- Keeps a small loudspeaker pressed into its seat in the back of a toy robot, without buzzing, through falls of 0.9 m.
- Speaker: 28 mm across, 5.2 mm high, 5 g. The back of its magnet is a flat disc 13 mm across.
- Its solder tags lie 9 to 11 mm from the centre, square to the line of the bosses, and must stay free.
- Two bosses, 4.6 mm across, stand 17.4 mm to each side of the speaker's centre. Their tops are level with the magnet's back, and they take 2.3 × 6 mm tapping screws.
- Moulding tolerances must not leave the speaker loose.
- 100,000 a year.

The bosses end level with the magnet, so a flat bar would only just touch it and any tolerance would let it rattle. This bar has a pip in the middle, 0.3 mm high, and bends over it when screwed down.

At 7 × 1.3 mm over 34.8 mm, ABS gives between 1 N with free ends and 4 N with clamped ends. The speaker weighs 0.05 N, so at rest even the low figure holds it at 20 times its weight. The stress then stays under 10 MPa, which ABS can bear for years without much creep.

The bar alone doesn't meet the falls. From 0.9 m the speaker brings 0.049 N × 900 mm = 44 N mm, and when the toy lands flat on its front, the bar may have to take nearly all of it. It would bend by 2.6 mm with clamped ends or 5 mm with free ones, either way at about 75 MPa, and ABS yields at about 45 MPa. A set of 0.3 mm is enough to leave the speaker loose. So a 2 mm bead of hot-melt glue all round the speaker's rim ties it to its seat. It is laid before the bar goes on, because the bar covers part of the rim. Half of the bead's width lies on the rim and half on the seat. Even at 500 times its weight the speaker pulls on that bead with only 25 N, or 0.3 MPa over the 1 mm that grips the rim.

The ends are round, with 2.6 mm holes for the screws. The 7 mm width stays 5 mm clear of the solder tags.

It is injection moulded, because the pip then comes free with the shape.

CAD program (CadQuery, mm):

```python
"""Speaker strap. Holds the speaker in its seat. The pip bends it a little. A bead of glue round the speaker's rim takes the falls."""

import cadquery as cq

CLEAR_D = 2.6
STRAP_X = 17.4
STRAP_T = 1.3
STRAP_PIP = 0.3

pip = (
    cq.Workplane("XZ")
    .polyline([(0, -STRAP_PIP), (5 / 2, -STRAP_PIP), (5 / 2 + STRAP_PIP, 0), (0, 0)])
    .close()
    .revolve(360, (0, 0), (0, 1))
)

strap = (
    cq.Workplane("XY")
    .slot2D(2 * STRAP_X + 7, 7)
    .pushPoints([(-STRAP_X, 0), (STRAP_X, 0)])
    .circle(CLEAR_D / 2)
    .extrude(STRAP_T)
    .union(pip)
)

result = strap
```
